Two AA cells lie side by side in a holder, opposite ways round. At one end of the holder, the plus contact of one must be joined to the minus contact of the other, which puts the cells in series.

- Two rivets with 3.0 mm shanks, 14.5 mm apart, clamp the part to the plastic end wall.
- Above it, one rivet holds a domed contact 6.5 mm across, the other a spring 6.9 mm across its base.
- The wall is 29 mm wide inside, and its floor lies 7.1 mm below the line of the rivets.
- Depth available behind the contacts: 0.4 mm.
- It carries 1 A at most.
- It is placed by hand, 100,000 times a year.

A flat strip does the whole job, so the link is blanked and pierced in one stroke from 0.2 mm brass and tinned.

It is 21.5 x 7 mm. The width backs the full seat of both the dome and the spring, and the length carries that same 3.5 mm margin past each rivet's centre. The two 3.1 mm holes give the shanks 0.1 of play.

Beside a hole, 3.9 x 0.2 = 0.78 mm² of brass remains, so 1 A makes 1.3 A/mm². Thicker strip would gain nothing.

The corners have a 3 mm radius. That leaves no sharp points for fingers and nearly follows the round contacts. Both ends and both faces are alike, so whoever places it cannot put it in the wrong way round.

The part in FreeCAD (millimetres):

```python
"""Link."""

import FreeCAD as App
import Part
from FreeCAD import Vector

CELL_PITCH = 14.5  # the largest IEC LR6 cell
EYELET_HOLE = 3.1
STRIP_T, STRIP_W = 0.2, 7


def in_row(count, pitch, y=0):
    return [((k - (count - 1) / 2) * pitch, y) for k in range(count)]


LINK_OUTLINE = [(x * (CELL_PITCH + STRIP_W) / 2, y * STRIP_W / 2, 3) for x, y in ((-1, -1), (1, -1), (1, 1), (-1, 1))]
LINK_HOLES = [(place, EYELET_HOLE) for place in in_row(2, CELL_PITCH)]


def strip_blank(outline):
    points = [Vector(x, y, 0) for x, y, _ in outline]
    blank = Part.Face(Part.makePolygon(points + points[:1])).extrude(Vector(0, 0, STRIP_T))
    for x, y, radius in outline:
        middle = Vector(x, y, STRIP_T / 2)
        corner = min(blank.Edges, key=lambda e: e.CenterOfMass.distanceToPoint(middle))
        blank = blank.makeFillet(radius, [corner])
    return blank


strip = strip_blank(LINK_OUTLINE)
for (x, y), size in LINK_HOLES:
    strip = strip.cut(Part.makeCylinder(size / 2, STRIP_T + 2, Vector(x, y, -1)))

result = strip
Part.show(result)
```
